- Job: surrounds the four propellers of a small camera quadcopter, carries its electronics, and joins the motor plate above to a cover below.
- Datum: craft's centre, heights from the floor, nose toward −y.
- Rotor axes at x, y = ±38.2 mm; blades sweep 31.7 mm radius, 10 to 17 mm up.
- Motor plate: underside at 28.5. M2 screws 30 mm out on both axes, reaching 5.5 mm down.
- Cover: meets the guard at 12.5, with M2 screws at the same four places from below.
- Control board: 25.5 mm hole square, turned 45°, on four M2 standoffs (hexagon 4 x 5 mm, shoulder at 21.5). Round spacers, 3 mm across, stand on the shoulders; the board's rubber grommets sit round them at 22.5.
- Video unit: 20 mm square, turned 45°, seat at 16.5, M2 from below.
- Antenna holder: 2.6 mm peg at y = 38.5, floor at 20.5.
- Satellite receiver, 12 x 10 x 5 mm, at the rear; its cover's screws at (±9.1, 64.4).
- Knocks of 128 N from any side. Outline within 175 mm square.
- 12,000 a year.

The guard has to take knocks and stay light, so I make it a channel with 1 mm walls, 1.2 mm round the ducts, in nylon, which bends before it cracks. The channel is open below, so a two-plate mould forms it without slides, and 0.8 mm ribs tie its walls together.

Each duct is 34.8 mm in radius at its throat, which leaves 3.1 mm round the blades for the ring to give. From the throat it widens by 1 degree both ways, so the two mould halves can meet there. The outer wall reaches 77.9 mm from the centre, 155.8 mm over all.

The middle is sunk to 20.5 mm for board and wires. A 1.2 mm shelf carries both units, with its centre open for the leads. The standoffs press into hexagon pockets 0.08 mm tight, which also stop them turning with their nuts. The four screw posts are cored right through, so one post takes a screw from each end and has no thick core to sink.

CAD program (build123d, mm):

```python
"""Guard."""

from functools import cache
from math import acos, cos, degrees, hypot, radians, sin, sqrt, tan
from build123d import *

MOTOR_AT = 38.2  # rotor axes, in x and y
POST_AT = 30  # the four posts whose screws join plate, guard and belly cover
PLATE_Z, PLATE_T = 28.5, 2.5
PLATE_TOP = PLATE_Z + PLATE_T
STACK_PITCH = 25.5  # standard flight controller square, set as a diamond
VIDEO_PITCH = 20  # standard video unit square, set as a diamond
STACK_AT, VIDEO_AT = STACK_PITCH / sqrt(2), VIDEO_PITCH / sqrt(2)
DRAFT = 1
LEAD_IN = 0.3
UP = (Align.CENTER, Align.CENTER, Align.MIN)
GUARD_WALL = 1
RING_R, BORE_R = 39.7, 34.8
WAIST_R, WAIST_TOP_R = 10.5, 9  # between two rings, at the lower edge and at the plate's level
SKIRT_Z, BORE_Z, THROAT_Z = 9.8, 12.5, 15  # lower edges of the outer and inner walls; narrowest place of a bore
SKID_Z, SKID_HALF, SKID_FLAT, SKID_R = 6.8, 14, 5.5, 22  # the outer wall dips in each waist
BORE_RISE, BORE_RISE_R = 1.5, 40  # outside this radius the inner walls' edge rises by that angle
RING_DRAFT, CROWN_R, CROWN_SLOPE, RING_CHAMFER = 3, 31.5, 9.5, 1
WELL_Z, WELL_X, WELL_Y, WELL_RAMP, WELL_R = 20.5, 26, 41, 50, 3  # the middle is sunk for board, wires and antennas
SHELF_Z, SHELF_T, SHELF_R, SHELF_LEDGE, SHELF_OPEN_R = 16.5, 1.2, 24, 2, 11.8
GAP_HALF, GAP_RUN = 12.4, 3  # air gap between a ring and the belly cover
RIB_Z, RIB_T, RIB_PAD_D, RIB_ANGLES = 14.2, 0.8, 1.4, (0, 45, -45, 80, -80)
NECK_RIB_AT = 45
POST_D, SPIGOT_H = 4.8, 0.8
GATE_AT, GATE_POCKET_D, GATE_POCKET_H, DRILL_POINT = 27.5, 2, 0.2, 118  # the gate is drilled back below the plate's seat on a side web
PILOTS_MEET, PILOT_TIP, PILOT_DRAFT = 20, 1.5, 0.6  # each post is cored right through
STACK_BOSS_D, STACK_BOSS_Z, STACK_GRIP = 6.6, 22.5, 0.08  # the board's four bosses, each with a standoff pressed in from below
VIDEO_BOSS_D, VIDEO_BOSS_Z, VIDEO_PILOT_Z = 4.4, 21.8, 20.8  # for the video unit's M2 screws, which come from below
BAY_PLAN = [(19, 54, 2.5), (19, 72.4, 2), (12.8, 68.7, 4), (8.4, 73, 2.5)]  # bay for a satellite receiver, in the rear waist; its walls blend into the rings
BAY_TILT, BAY_TOP = 23, (60, 20.5)
BAY_WINDOW = (7, 5.5, 65.5)  # width, length, y
BAY_SCREW_X, BAY_SCREW_Y, BAY_BOSS_D, BAY_BOSS_Z = 9.1, 64.4, 3.6, 12
BAY_SCREW_L = 6
BAY_PILOT = 1.3
PEG_Y = 38.5
PEG_D = 2.6
ROTORS = {  # side in x and y, turning sense from above, angle of the first blade
    "front right": (-1, -1, 1, 160), "front left": (1, -1, -1, 22), "rear left": (1, 1, 1, -15), "rear right": (-1, 1, -1, 206)}
STANDOFF_AF = 4
STANDOFF_L = 5
SPACER_D = 3
SPACER_PLAY = 0.1
STACK_SEAT_Z = SHELF_Z + STANDOFF_L
MOTOR_PLACES = [(sx * MOTOR_AT, sy * MOTOR_AT) for sx, sy, _, _ in ROTORS.values()]


def slope(angle):
    return tan(radians(angle))


def polar(r, angle):
    return r * cos(radians(angle)), r * sin(radians(angle))


def both_sides(half):
    """A closed outline from its +x half."""
    return [*half, *[(-x, *rest) for x, *rest in reversed(half)]]


def rounded_outline(corners):
    """A face from corners (u, v, radius)."""
    with BuildSketch() as outline:
        with BuildLine():
            Polyline([c[:2] for c in corners], close=True)
        make_face()
        for u, v, r in corners:
            if r:
                fillet(outline.vertices().sort_by_distance((u, v, 0))[0], r)
    return outline.sketch


def side_prism(corners, half_width):
    """An outline (y, z, radius) drawn across the craft."""
    with BuildPart() as prism:
        with BuildSketch(Plane.YZ):
            add(rounded_outline(corners))
        extrude(amount=half_width, both=True)
    return prism.part


def turned(profile):
    """A profile (r, z) turned about z."""
    with BuildPart() as body:
        with BuildSketch(Plane.XZ):
            with BuildLine():
                Polyline(profile, close=True)
            make_face()
        revolve(axis=Axis.Z)
    return body.part


def pin(d, z_tip, z_root):
    """A drafted boss or core pin, d across at its tip."""
    return turned([(0, z_tip), (d / 2, z_tip), (d / 2 + abs(z_root - z_tip) * slope(DRAFT), z_root), (0, z_root)])


def clover(wall, z):
    """Outline of the four merged rings at height z, inset by wall."""
    inset = wall + (z - SKIRT_Z) * slope(RING_DRAFT)
    r, blend = RING_R - inset, WAIST_R + wall + (WAIST_TOP_R - WAIST_R) * (z - SKIRT_Z) / (PLATE_TOP - SKIRT_Z)
    turn = degrees(acos(MOTOR_AT / (r + blend)))
    waist = MOTOR_AT + (r + blend) * sin(radians(turn)) - blend
    start, middle, end = (Vector(MOTOR_AT, MOTOR_AT) + Vector(polar(r, a)) for a in (turn - 90, 45, 180 - turn))
    with BuildSketch(Plane.XY.offset(z)) as outline:
        with BuildLine():
            for a in range(0, 360, 90):
                ThreePointArc([p.rotate(Axis.Z, a) for p in (start, middle, end)])
                ThreePointArc([p.rotate(Axis.Z, a) for p in (end, Vector(0, waist), start.rotate(Axis.Z, 90))])
        make_face()
    return outline.sketch


def crown_z(r):
    return PLATE_Z - max(r - CROWN_R, 0) * slope(CROWN_SLOPE)


def bores(grow=0, lean=1, throat=THROAT_Z):
    """The four ducts. They widen both ways from the throat; lean = -1 narrows them instead."""
    r = BORE_R + grow
    duct = turned([(0, 0), (r + lean * throat * slope(DRAFT), 0), (r, throat), (r + lean * (PLATE_TOP - throat) * slope(DRAFT), PLATE_TOP), (0, PLATE_TOP)])
    return [Pos(x, y) * Rot(0, 0, 45 if x * y > 0 else -45) * Rot(0, 0, 0 if x < 0 else 180) * duct for x, y in MOTOR_PLACES]


def well(inset):
    """The sunk middle of the guard, with a ramp at front and rear."""
    run = (PLATE_TOP - WELL_Z) / slope(WELL_RAMP)
    with BuildPart() as sunk:
        with BuildSketch(Plane.XY.offset(WELL_Z - inset)):
            Rectangle(2 * (WELL_X + inset), 2 * (WELL_Y + inset / 2))
        with BuildSketch(Plane.XY.offset(PLATE_TOP - inset)):
            Rectangle(2 * (WELL_X + inset + 0.2), 2 * (WELL_Y + inset / 2 + run))
        loft()
        fillet(sunk.edges().group_by(Axis.Z)[0].filter_by(Axis.X), WELL_R + inset)
    return sunk.part


@cache
def guard_body(inset):
    """The guard's solid form, inset from its skin; the inset ones run out below."""
    low = SKID_Z - 0.5 - inset
    with BuildPart() as body:
        loft([clover(inset, low).face(), clover(inset, PLATE_TOP).face()], ruled=True)
        add(turned([(0, 0), (100, 0), (100, crown_z(100) - inset), (CROWN_R, PLATE_Z - inset), (0, PLATE_Z - inset)]), rotation=(0, 0, 45), mode=Mode.INTERSECT)
        rim = [e for e in body.edges() if all((p := e @ t).Z > THROAT_Z and hypot(p.X, p.Y) > NECK_RIB_AT for t in (0, 0.5, 1))]
        chamfer(rim, RING_CHAMFER - 0.55 * inset)
        with BuildPart() as bay:
            with BuildSketch(Plane.XY.offset(low)):
                add(rounded_outline(both_sides(BAY_PLAN)))
                if inset:
                    offset(amount=-inset)
            extrude(amount=BAY_TOP[1] + 2 - low, dir=(0, 0, 1))
            draft(bay.faces().sort_by(Axis.Z)[1:-1], Plane.XY.offset(SKID_Z), RING_DRAFT)
            split(bisect_by=Plane((0, BAY_TOP[0], BAY_TOP[1] - inset), z_dir=(0, slope(BAY_TILT), 1)), keep=Keep.BOTTOM)
        add(well(inset), mode=Mode.SUBTRACT)
    return body.part


def air_gaps(z, reach=26, turns=(45, 135, 225, 315)):
    """Notches in the ducts' walls, where these face the centre: their flat lies at z, their mouth at the inner walls' lower edge."""
    way = 1 if z > BORE_Z else -1
    half = [(GAP_HALF - GAP_RUN, z, 2), (GAP_HALF, BORE_Z - way * 0.01, 0), (GAP_HALF, BORE_Z - way, 0)]
    with BuildPart() as gap:
        with BuildSketch(Plane.YZ.offset(14)):
            add(rounded_outline(both_sides(half)))
        extrude(amount=reach - 14, dir=(1, 0, 0))
    return [Rot(0, 0, a) * gap.part for a in turns]


def guard_ribs():
    """Cross ribs and screw bosses in the channel."""
    with BuildPart() as rib:
        with BuildSketch(Plane.XY.offset(RIB_Z)):
            with Locations((BORE_R + 3, 0)):
                Rectangle(4.6, RIB_T)
            with Locations((BORE_R + 2.4, 0)):
                Circle(RIB_PAD_D / 2)
        extrude(amount=PLATE_Z - BORE_Z, taper=-0.5)
    with BuildPart() as post:
        add(pin(POST_D, BORE_Z - SPIGOT_H, PLATE_Z))
        with BuildSketch(Plane.XY.offset(BORE_Z + 0.5)):
            Rectangle(RIB_T, 9)
        extrude(amount=PLATE_Z - BORE_Z - 1, taper=-0.5)
        with BuildSketch(Plane.XY.offset(WELL_Z - GUARD_WALL - 0.3)):
            Rectangle(POST_AT - WELL_X, POST_D - 0.6, align=(Align.MAX, Align.CENTER))  # joins it to the end of the web
        extrude(amount=PLATE_Z - WELL_Z + 1, taper=-0.5)
    ribs = [Rot(0, 0, q) * Pos(MOTOR_AT, MOTOR_AT) * Rot(0, 0, 45 + a) * rib.part for q in range(0, 360, 90) for a in RIB_ANGLES]
    with BuildPart() as cross:
        with BuildSketch(Plane.XY.offset(BORE_Z + 0.5)):
            with PolarLocations(NECK_RIB_AT, 4):
                Rectangle(RIB_T, 8)
        extrude(amount=PLATE_Z - BORE_Z, taper=-0.5)
    bosses = [Pos(s * BAY_SCREW_X, BAY_SCREW_Y) * pin(BAY_BOSS_D, BAY_BOSS_Z, PLATE_Z) for s in (-1, 1)]
    return [*ribs, *cross.solids(), *bosses, *[Rot(0, 0, q) * Pos(POST_AT, 0) * post.part for q in range(0, 360, 90)]]


def shelf_well():
    """The hollow over the shelf that carries the board and the video unit."""
    with BuildPart() as hollow:
        add(pin(2 * SHELF_R, SHELF_Z + SHELF_T, PLATE_TOP - 1))
        add(bores(GUARD_WALL + 0.1, -1, SHELF_Z), mode=Mode.SUBTRACT)
    return hollow.part


@cache
def guard_room(inset):
    """The channel that is open from below."""
    with BuildPart() as room:
        add(guard_body(inset))
        add(bores(inset, 1, 1), mode=Mode.SUBTRACT)
        add(turned([(0, SHELF_Z + GUARD_WALL - inset), (SHELF_R + inset, SHELF_Z + GUARD_WALL - inset), (SHELF_R + inset + 0.25, PLATE_TOP), (0, PLATE_TOP)]), mode=Mode.SUBTRACT)
    return room.part


@cache
def make_guard():
    with BuildPart() as guard:
        add(guard_body(0))
        add(under_skirt(), mode=Mode.SUBTRACT)
        add(bores(), mode=Mode.SUBTRACT)
        add(guard_room(GUARD_WALL).cut(*guard_ribs()), mode=Mode.SUBTRACT)
        add(under_rings(), mode=Mode.SUBTRACT)
        add(air_gaps(THROAT_Z - 0.2), mode=Mode.SUBTRACT)
        add(shelf_well(), mode=Mode.SUBTRACT)
        with BuildSketch(Plane.XY.offset(SHELF_Z - 0.5)):
            Rectangle(2 * (MOTOR_AT * sqrt(2) - BORE_R - SHELF_LEDGE), 13, rotation=45)
            Rectangle(2 * (MOTOR_AT * sqrt(2) - BORE_R - SHELF_LEDGE), 13, rotation=-45)
            Circle(SHELF_OPEN_R)
        extrude(amount=SHELF_T + 1, mode=Mode.SUBTRACT)
        with PolarLocations(STACK_AT, 4):
            add(pin(STACK_BOSS_D, STACK_BOSS_Z, SHELF_Z + 0.5))
        with PolarLocations(VIDEO_AT, 4):
            add(pin(VIDEO_BOSS_D, VIDEO_BOSS_Z, SHELF_Z + 0.5))
        with Locations((0, POST_AT), (0, -POST_AT)):
            add(pin(POST_D, PLATE_Z, WELL_Z - 0.5))
        add(guard_holes_below() + guard_holes_above(), mode=Mode.SUBTRACT)
        add(gate_pocket(), mode=Mode.SUBTRACT)
    return guard.part


def under_skirt(reach=100):
    """All that lies below the outer wall's lower edge."""
    edge = side_prism(both_sides([(SKID_FLAT, SKID_Z, SKID_R), (SKID_HALF, SKIRT_Z, SKID_R), (reach, SKIRT_Z, 0), (reach, -10, 0)]), reach)
    with BuildPart() as below:
        add(edge)
        add(edge, rotation=(0, 0, 90), mode=Mode.INTERSECT)
    return below.part


def under_rings():
    """The inner walls end higher than the outer one."""
    with BuildPart() as room:
        with Locations(*[(x, y, 0) for x, y in MOTOR_PLACES]):
            Cylinder(BORE_R + GUARD_WALL + 0.25, THROAT_Z, align=UP)
        add(turned([(0, BORE_Z), (BORE_RISE_R, BORE_Z), (100, BORE_Z + (100 - BORE_RISE_R) * slope(BORE_RISE)), (100, WELL_Z), (0, WELL_Z)]), mode=Mode.SUBTRACT)
    return room.part


def pilot(mouth, grow, end=PILOTS_MEET):
    """The cored hole in a boss or in one end of a post, with a lead-in for the screw."""
    way, r = 1 if mouth > end else -1, PILOT_TIP / 2 + grow
    wide = r + abs(mouth - end) * slope(PILOT_DRAFT)
    return turned([(0, end), (r, end), (wide, mouth - way * LEAD_IN), (wide + 2 * LEAD_IN, mouth + way * LEAD_IN), (0, mouth + way * LEAD_IN)])


def standoff_pocket(grow):
    """A hexagon with a lead-in: it keeps the standoff from falling out, and from turning with its nut."""
    with BuildPart() as pocket:
        for z, flare in ((SHELF_Z - LEAD_IN, 2 * LEAD_IN), (SHELF_Z + LEAD_IN, 0), (STACK_SEAT_Z + grow, 0)):
            with BuildSketch(Plane.XY.offset(z)):
                RegularPolygon((STANDOFF_AF - STACK_GRIP) / 2 + grow + flare, 6, major_radius=False, rotation=30)
        loft(ruled=True)
    return pocket.part


def gate_pocket():
    r = GATE_POCKET_D / 2
    return Pos(GATE_AT, 0, PLATE_Z) * turned([(0, -GATE_POCKET_H - r / slope(DRILL_POINT / 2)), (r, -GATE_POCKET_H), (r, 1), (0, 1)])


def guard_holes_below(grow=0):
    holes = [Rot(0, 0, q) * Pos(POST_AT, 0) * pilot(BORE_Z - SPIGOT_H, grow) for q in range(0, 360, 90)]
    holes += [Rot(0, 0, q) * Pos(STACK_AT, 0) * standoff_pocket(grow) for q in range(0, 360, 90)]
    holes += [Rot(0, 0, q) * Pos(VIDEO_AT, 0) * pilot(SHELF_Z, grow, VIDEO_PILOT_Z + grow) for q in range(0, 360, 90)]
    return holes + [Pos(s * BAY_SCREW_X, BAY_SCREW_Y, BAY_BOSS_Z - 1) * Solid.make_cylinder(BAY_PILOT / 2 + grow, BAY_SCREW_L + 0.5 + grow) for s in (-1, 1)]


def guard_holes_above(grow=0):
    holes = [Rot(0, 0, q) * Pos(POST_AT, 0) * pilot(PLATE_Z, grow) for q in range(0, 360, 90)]
    if grow:
        return holes
    r = SPACER_D / 2 + SPACER_PLAY
    spacer_hole = turned([(0, STACK_SEAT_Z - 0.5), (r, STACK_SEAT_Z - 0.5), (r, STACK_BOSS_Z - LEAD_IN), (r + 2 * LEAD_IN, STACK_BOSS_Z + LEAD_IN), (0, STACK_BOSS_Z + LEAD_IN)])
    holes += [Rot(0, 0, q) * Pos(STACK_AT, 0) * spacer_hole for q in range(0, 360, 90)]
    with BuildPart() as openings:
        with BuildSketch(Plane.XY.offset(WELL_Z - 2)):
            with Locations((0, PEG_Y)):
                Circle(PEG_D / 2)
        extrude(amount=2.5)
        with BuildSketch(Plane.XY.offset(BAY_TOP[1] - 7)):
            with Locations((0, BAY_WINDOW[2])):
                RectangleRounded(*BAY_WINDOW[:2], 2)
        extrude(amount=8)
    return holes + list(openings.solids())


result = make_guard()
```
